Eight probes slide along an arm while their lift motors stay at its rear end. Your shaft carries the turning from one motor to its probe, wherever that probe stands.

Measure from the rear face of the arm's rear plate. The motor's output has a 4.04 mm square socket from 4.5 to 14 mm. The probe's pinion has a 4.1 mm square hole and runs in bearings of its own, anywhere from 55 to 594 mm. The front plate lies from 603 to 613 mm, with an 8 mm hole that takes a bronze bush, 4 mm inside and 8 mm long, flush with the plate's inner face.

Motor and pinion are already in place when the shaft goes in from the front. The bush follows. Torque is 0.23 N m in normal work and 0.54 N m at most, at about 320 rpm. Yearly need: 1,600.

Bright 4 mm square bar in 303 already has the section that socket and pinion want, so the long faces need no machining. It is sawn to 607.5 mm and only the ends are turned, in a collet.

At 0.54 N m the square sees 540 / (0.208 × 4³) = 41 MPa, well within 303. Wind-up is the real limit. With the pinion at the far end, 0.23 N m twists the shaft by about 2.7°, and I accept that, since the socket fixes the section.

The front end is a 3.95 mm journal for the 4 mm bush. The square stops 0.2 mm behind the front plate. Its corners measure 5.7 mm, so they pass the open 8 mm hole but not the bush, which then keeps the shaft in.

The rear end is turned to a blunt point, 3 mm across, over 2.2 mm. It finds its way into the pinion and then the motor, both out of sight.

The part in CadQuery (millimetres):

```python
"""Square shaft.

x runs to the front, and the rear face of the arm's rear plate lies at x = 117; the shaft's axis is y = z = 0.
"""

import cadquery as cq

BEAM_X = (117, 720)
SHAFT = 4
SHAFT_X = (121.5, 729)
SHAFT_POINT = (1.5, 2.5)
JOURNAL = 3.95

(point, long), (x0, x1) = SHAFT_POINT, SHAFT_X

# leads it through the pinion and into the motor
lead = (
    cq.Workplane("XY")
    .polyline([(x0, 0), (x0, point), (x0 + long, 2 * point), (x1, 2 * point), (x1, 0)])
    .close()
    .revolve(360, (0, 0, 0), (1, 0, 0))
)
journal = cq.Workplane("YZ", origin=(x1, 0, 0)).circle(JOURNAL / 2).extrude(-12)

shaft = (
    cq.Workplane("YZ", origin=(x0, 0, 0))
    .rect(SHAFT, SHAFT)
    .extrude(BEAM_X[1] - 0.2 - x0)
    .intersect(lead)
    .union(journal)
)

result = shaft
```
